This housing carries a small DC motor's magnets, front bearing and rear cover, returns the flux and passes 0.23 N m to the mount; 1,000,000 are needed a year. Rearward from the mounting face, it must hold an 11.06 mm bearing from -3.5 to 1, two arc magnets (radii 12 and 16.85, 130° wide, at 90° and 270°) from 4.2 to 32.2, with a spring at 180° spreading them, and a cover whose 33.8 mm spigot starts at 39.5 and whose flange seats at 47.5, with three 2.4 mm keys at 0° and 5.2 mm to either side, and ledges at 43.8, open from behind, at 90° and 270°. It fits a 36.2 mm cradle and a chamfered 13.2 mm locating hole, takes two M3 screws 25 mm apart at 0° and 180°, lets air through, and keeps the cover on against a 50 N pull at 13 mm radius.

One drawn cup can be mount, bearing seat and flux path at once, so I draw it from 1.0 mm DC01 and zinc plate it. The outside is 35.8 mm.

- **Bearing:** the 13 mm boss has an 11.0 mm seat, 0.06 tight, and a lip round an 8 mm hole that stops the bearing.
- **Screws:** inward collars 1 mm high make 2 mm of thread.
- **Magnets:** four dents reach 1.3 mm inward and stop them at 4.2. Two lanced wings near 0° take the push of the spring. The wings taper at the rear, so the magnets slide past.
- **Cover:** three 2.7 mm notches on one side let it fit only one way round. Two 3.4 mm tabs bend over its ledges. A 50 N pull at 13 mm radius puts about 44 N on each tab; with 0.8 mm of lever that is 44 x 0.8 / 0.57 = 62 MPa. The slots beside each tab run down to 43.3, 0.5 mm below the fold at 43.8. If they stopped at 44.8, 1 mm short of the fold, the tab would still be joined to the wall there and would tear or stand off its ledge.
- **Air:** four curved vents in front and two side windows.

CAD program (FreeCAD, mm):

```python
"""Can. formed=False: before it is set, with wings, dents and staking tabs still in line with the wall."""

from math import cos, radians, sin, tan
import FreeCAD as App
import Part
from FreeCAD import Vector

CAN_R, CAN_L, WALL, CORNER_R = 17.9, 47.5, 1, 2
BORE_R = CAN_R - WALL
BOSS_D, BOSS_H, BOSS_HOLE_D, BOSS_EDGE_R, BOSS_ROOT_R = 13, 4.5, 8, 1.2, 0.7
MOUNT_D, MOUNT_SPAN = 3, 25  # 540 mounting face: 2 x M3
COLLAR_D, COLLAR_H = 4, 1  # extruded inward to carry the thread
VENT_R, VENT_W, VENT_ARC, VENT_ANGLES = 11.75, 4, 22, (45, 135, 225, 315)
INDEX_D, INDEX_AT = 2.5, (0, -14.2)
WINDOW_Z, WINDOW_L, WINDOW_W, WINDOW_R = 35, 16, 6, 2.7
WING_OUTLINE = [(2.5, 11.7), (7.5, 11.7), (7.5, 20), (4.8, 25.3), (2.5, 25.3)]  # y, z
WING_CORNERS, WING_DROP, WING_GAP = (1, 8, 1), 1.7, 0.5
WING_ROOT, WING_KINK = 8, 2  # degrees
DENT_Z, DENT_R, DENT_DEPTH, DENT_ANGLES = 4.2, 2.3, 1.3, (65, 115, 245, 295)  # two for each magnet
KEY_W = 2.7
KEY_DEPTH = 2.1
KEY_YS = (-5.2, 0, 5.2)
STAKE_NOTCH_W, STAKE_Z, STAKE_RELIEF = 6.4, 43.8, 0.5  # the slots beside a tab run so far below its fold
STAKE_W, STAKE_TIP_R, STAKE_BEND_R = 3.4, 14.2, 0.8  # a tab in each side notch, bent over the end bell
MAGNET_ARC = 130
MAGNET_EDGE = 90 - MAGNET_ARC / 2
FRONT_BUSH_Z = WALL - BOSS_H

ORIGIN, Y_AXIS, Z_AXIS = Vector(0, 0, 0), Vector(0, 1, 0), Vector(0, 0, 1)


def polar(r, angle):
    return Vector(r * cos(radians(angle)), r * sin(radians(angle)), 0)


def tangent_arc(start, way, end):
    """An arc that leaves start along the unit vector way."""
    chord = end - start
    lean = way + chord * (1 / chord.Length)
    middle = start + lean * (chord.Length / lean.Length ** 2)
    return Part.Arc(start, middle, end).toShape()


def rounded(corners):
    """A face from its corners, each a point and a radius."""
    bends = []
    for i, (point, radius) in enumerate(corners):
        way_in = (point - corners[i - 1][0]).normalize()
        way_out = (corners[(i + 1) % len(corners)][0] - point).normalize()
        setback = radius * tan(way_in.getAngle(way_out) / 2)
        bends.append((point - way_in * setback, way_in, point + way_out * setback, radius))
    edges = []
    for i, (start, way, end, radius) in enumerate(bends):
        edges.append(Part.makeLine(bends[i - 1][2], start))
        if radius:
            edges.append(tangent_arc(start, way, end))
    return Part.Face(Part.Wire(edges))


def turned(outline):
    """A solid of revolution about z, from corners given as r, z, radius."""
    face = rounded([(Vector(r, 0, z), radius) for r, z, radius in outline])
    return face.revolve(ORIGIN, Z_AXIS, 360)


def cup(length):
    """The can as drawn, before any hole."""
    r, b = CAN_R, BOSS_D / 2
    edge, root, corner = BOSS_EDGE_R - WALL, BOSS_ROOT_R + WALL, CORNER_R - WALL  # inside radii
    return turned([
        (0, -BOSS_H, 0),
        (b, -BOSS_H, BOSS_EDGE_R),
        (b, 0, BOSS_ROOT_R),
        (r, 0, CORNER_R),
        (r, length, 0),
        (BORE_R, length, 0),
        (BORE_R, WALL, corner),
        (b - WALL, WALL, root),
        (b - WALL, FRONT_BUSH_Z, edge),
        (0, FRONT_BUSH_Z, 0),
    ])


def vent():
    """Cutter for one vent, on +x."""
    half, inner, outer = VENT_ARC / 2, VENT_R - VENT_W / 2, VENT_R + VENT_W / 2
    start = polar(inner, -half)
    arcs = [
        Part.Arc(start, polar(inner, 0), polar(inner, half)),
        Part.Arc(polar(inner, half), polar(VENT_R, half) + polar(VENT_W / 2, half + 90), polar(outer, half)),
        Part.Arc(polar(outer, half), polar(outer, 0), polar(outer, -half)),
        Part.Arc(polar(outer, -half), polar(VENT_R, -half) + polar(VENT_W / 2, -half - 90), start),
    ]
    face = Part.Face(Part.Wire([arc.toShape() for arc in arcs]))
    return face.translated(Vector(0, 0, -BOSS_H)).extrude(Vector(0, 0, 2 * BOSS_H))


def wing_outline():
    """The outline of a wing, carried out through the wall."""
    depth = CAN_R + 1
    points = [Vector(0, y, z) for y, z in WING_OUTLINE]
    return rounded(list(zip(points, (0, *WING_CORNERS, 0)))).extrude(Vector(depth, 0, 0))


def wing():
    """A wing, bent in until its tip bears on the edge of a magnet."""
    way = polar(1, WING_ROOT + 90 + WING_KINK)
    root = polar(CAN_R - WALL / 2, WING_ROOT - WING_KINK)
    starts = [polar(r, WING_ROOT) for r in (CAN_R, BORE_R)]
    ends = [polar(r - WING_DROP, MAGNET_EDGE) for r in (CAN_R, BORE_R)]
    profile = Part.Wire([
        Part.makeLine(root, starts[0]),
        tangent_arc(starts[0], way, ends[0]),
        Part.makeLine(ends[0], ends[1]),
        tangent_arc(starts[1], way, ends[1]),
        Part.makeLine(starts[1], root),
    ])
    lance = Part.Face(profile).extrude(Vector(0, 0, CAN_L))
    return lance.common(wing_outline().translated(Vector(0, -WING_GAP, 0)))


def dent(radius):
    """Half a ball, cut off where the magnets stop."""
    return Part.makeSphere(radius, Vector(CAN_R + DENT_R - DENT_DEPTH, 0, DENT_Z), Z_AXIS, -90, 0, 360)


formed = True

can = cup(CAN_L)
mounts = [(-MOUNT_SPAN / 2, 0), (MOUNT_SPAN / 2, 0)]
for x, y in mounts:
    can = can.fuse(Part.makeCylinder(COLLAR_D / 2, COLLAR_H, Vector(x, y, WALL)))

holes = [(0, 0, BOSS_HOLE_D), (*INDEX_AT, INDEX_D)] + [(x, y, MOUNT_D) for x, y in mounts]
for x, y, diameter in holes:
    can = can.cut(Part.makeCylinder(diameter / 2, 2 * BOSS_H, Vector(x, y, -BOSS_H)))

for angle in VENT_ANGLES:
    can = can.cut(vent().rotated(ORIGIN, Z_AXIS, angle))

window = rounded([
    (Vector(-CAN_R - 1, y * WINDOW_L / 2, WINDOW_Z + z * WINDOW_W / 2), WINDOW_R)
    for y, z in ((-1, -1), (1, -1), (1, 1), (-1, 1))
])
can = can.cut(window.extrude(Vector(2 * CAN_R + 2, 0, 0)))

for y in KEY_YS:
    can = can.cut(Part.makeBox(CAN_R + 1, KEY_W, KEY_DEPTH, Vector(0, y - KEY_W / 2, CAN_L - KEY_DEPTH)))

for x in (-STAKE_NOTCH_W / 2, STAKE_W / 2):
    can = can.cut(
        Part.makeBox(
            (STAKE_NOTCH_W - STAKE_W) / 2, 2 * CAN_R + 2, CAN_L, Vector(x, -CAN_R - 1, STAKE_Z - STAKE_RELIEF)
        )
    )

if formed:
    opening, one_wing = wing_outline(), wing()
    can = can.cut(opening).cut(opening.mirror(ORIGIN, Y_AXIS))
    can = can.fuse(one_wing).fuse(one_wing.mirror(ORIGIN, Y_AXIS))

    bulge = dent(DENT_R + WALL).common(Part.makeCylinder(CAN_R - WALL / 2, CAN_L))
    hollow = dent(DENT_R)
    for angle in DENT_ANGLES:
        can = can.fuse(bulge.rotated(ORIGIN, Z_AXIS, angle))
        can = can.cut(hollow.rotated(ORIGIN, Z_AXIS, angle))

    can = can.cut(Part.makeBox(STAKE_W, 2 * CAN_R + 2, CAN_L, Vector(-STAKE_W / 2, -CAN_R - 1, STAKE_Z)))
    flange = turned([
        (STAKE_TIP_R, STAKE_Z, 0),
        (CAN_R, STAKE_Z, 0),
        (CAN_R, STAKE_Z + WALL, STAKE_BEND_R),
        (STAKE_TIP_R, STAKE_Z + WALL, 0),
    ])
    can = can.fuse(
        flange.common(Part.makeBox(STAKE_W, 3 * CAN_R, CAN_L, Vector(-STAKE_W / 2, -1.5 * CAN_R, 0)))
    )

result = can.removeSplitter()
Part.show(result)
```
